We need the pinion for a small brushed motor, the first of four reductions in a servo. 20,000 are wanted each year.

Datum is the pinion's motor-side end, z = 0. The steel shaft is 1.0 mm in diameter and ends at z 1.4. The pinion drives a brass wheel of 52 teeth, module 0.3, 20° pressure angle, profile shift -0.18, at 9.2 mm centres. The reduction should be close to 5.8:1. The wheel occupies z 0.1 to 0.9 and can float up by as much as 0.25 mm. Motor and pinion go in together through a 4.56 mm hole that narrows to 4.26 mm, with a ceiling at z 1.8.

Stall torque is 3.1 mN m and top speed about 11,000 rpm. It runs greased, inside a closed case.

A reduction of 5.8 from a 52-tooth wheel means nine teeth. That few would be badly undercut, so the profile is shifted by +0.35, which also brings the pair to its 9.2 mm centres. The tips come to 3.51 mm, which passes the narrowest part of the hole.

The tooth force is small: 3.1 / 1.35 = 2.3 N. Brass C360 carries that easily and turns, reams and hobs cleanly from bar.

The bore is reamed to 0.985 mm, a 0.015 mm press on the shaft, so no key or glue is needed. Between bore and tooth roots 0.59 mm of brass remains to hold that press.

At 1.4 mm long it ends flush with the shaft and covers the wheel's full width even when the wheel has floated up. Both ends have 0.1 mm chamfers.

The part in OpenSCAD (millimetres):

```openscad
// Motor pinion.

$fn = 96;
eps = 0.01;

PRESSURE_ANGLE = 20;
SHIFT = 0.35;  // against undercut
FULL = 0.02;  // taken off the teeth: this pair still runs with its centres 0.07 too close, where the tips all but touch the roots

MODULE = 0.3;  // module 0.3 is the finest hob
TEETH = 9;
GEAR_CHAMFER = 0.1;

pitch_d = MODULE * TEETH;
tip_d = pitch_d + 2 * MODULE * (1 + SHIFT);
root_d = pitch_d - 2 * MODULE * (1.25 - SHIFT);
base_d = pitch_d * cos(PRESSURE_ANGLE);

MOTOR_PINION_L = 1.4;
MOTOR_PINION_BORE_D = 0.985;

FLANK_STEPS = 16;
ROOT_STEPS = 6;

function polar(radius, angle) = radius * [cos(angle), sin(angle)];

// The angle between the start of an involute and its point at that roll.
function involute(roll) = tan(roll) * 180 / PI - roll;

// Half the angle, in degrees, that an involute tooth takes up at that radius.
function half_tooth(radius) =
    let (
        roll = acos(base_d / 2 / max(radius, base_d / 2)),
        thickness = MODULE * (PI / 2 + 2 * SHIFT * tan(PRESSURE_ANGLE)) - FULL
    )
    thickness / pitch_d * 180 / PI + involute(PRESSURE_ANGLE) - involute(roll);

// The point at s on the polynomial curve that passes points[i] to points[j] at knots[i] to knots[j].
function curve(points, knots, s, i, j) =
    i == j ? points[i] :
    ((s - knots[i]) * curve(points, knots, s, i + 1, j)
        - (s - knots[j]) * curve(points, knots, s, i, j - 1)) / (knots[j] - knots[i]);

// One flank, from its start to the tip: a cubic through four points of the involute.
function flank() =
    let (
        start = max(root_d, base_d) / 2,
        points = [for (share = [0, 0.15, 0.5, 1])
            let (r = start + (tip_d / 2 - start) * share) polar(r, half_tooth(r))],
        a = norm(points[1] - points[0]),
        b = a + norm(points[2] - points[1]),
        c = b + norm(points[3] - points[2])
    )
    [for (n = [0:FLANK_STEPS]) curve(points, [0, a, b, c], c * n / FLANK_STEPS, 0, 3)];

// The outline of a spur gear, with a tooth on +x; the teeth run out past the tip diameter.
module teeth() {
    root = root_d / 2;
    step = 360 / TEETH;
    foot = half_tooth(root);
    land = half_tooth(tip_d / 2);
    side = flank();
    tooth = concat(
        [polar(root, -foot)],
        [for (p = side) [p[0], -p[1]]],
        [polar(tip_d / 2 + eps, -land), polar(tip_d / 2 + eps, land)],
        [for (n = [FLANK_STEPS:-1:0]) side[n]],
        [for (n = [0:ROOT_STEPS - 1]) polar(root, foot + (step - 2 * foot) * n / ROOT_STEPS)]
    );
    polygon([for (k = [0:TEETH - 1], p = tooth)
        let (a = k * step)
        [p[0] * cos(a) - p[1] * sin(a), p[0] * sin(a) + p[1] * cos(a)]]);
}

// A solid of revolution about z, from (diameter, z) corners.
module turned(profile) {
    rotate_extrude()
        polygon([for (p = profile) [p[0] / 2, p[1]]]);
}

// The two corners of a chamfer at the foot of a diameter.
function lower_edge(d, z, edge = GEAR_CHAMFER) = [[d - 2 * edge, z], [d, z + edge]];

function upper_edge(d, z, edge = GEAR_CHAMFER) = [[d, z - edge], [d - 2 * edge, z]];

function chamfered(d, z0, z1) = concat(lower_edge(d, z0), upper_edge(d, z1));

module pinion(length, bore_d) {
    intersection() {
        turned(concat([[bore_d, 0]], chamfered(tip_d, 0, length), [[bore_d, length]]));
        translate([0, 0, -eps])
            linear_extrude(height = length + 2 * eps)
                teeth();
    }
}

pinion(MOTOR_PINION_L, MOTOR_PINION_BORE_D);
```
